Where a valve's 10 mm stem leaves the body, a stack of three of these keeps 138 bar in while the stem turns a quarter turn by hand. The stack lies in a 13 mm bore on a flat floor with a 10.1 mm hole, and a pusher, 12.9 mm outside and 10.1 mm inside, presses on it from above with a steady 1.26 kN, standing 3.0 mm above the floor when set. Fluids are mildly corrosive at 5 to 60 °C, and three per valve make 24,000 a year.

PTFE resists the fluids and drags little on a turning stem. The rings are plain washers turned from PTFE stock.

The seal depends on sideways pressure, which must exceed the line's 13.8 MPa. Over the ring's 54 mm² the pusher gives 1,260 / 54 = 23 MPa along the stem. If the ring were loose in its bore, part of that would go into spreading it. So it is made to the full 13 mm outside and 10 mm inside, with no clearance.

Each ring is 1.05 mm thick. Three stand 3.15 mm high in 3.0 mm of room, so they are squeezed 5% when set. The gaps at the pusher and floor are only 0.05 mm a side, which leaves the PTFE little way out. The bedded sideways pressure, estimated at 14 to 17 MPa, is still to be tested.

The part in CadQuery (millimetres):

```python
"""Packing ring."""

import cadquery as cq

STEM_D = 10
PACKING_D = 13
RING_D = PACKING_D
RING_T = 1.05
outer = RING_D
inner = STEM_D
thickness = RING_T

result = (
    cq.Workplane("XY")
    .circle(outer / 2)
    .circle(inner / 2)
    .extrude(thickness)
)
```
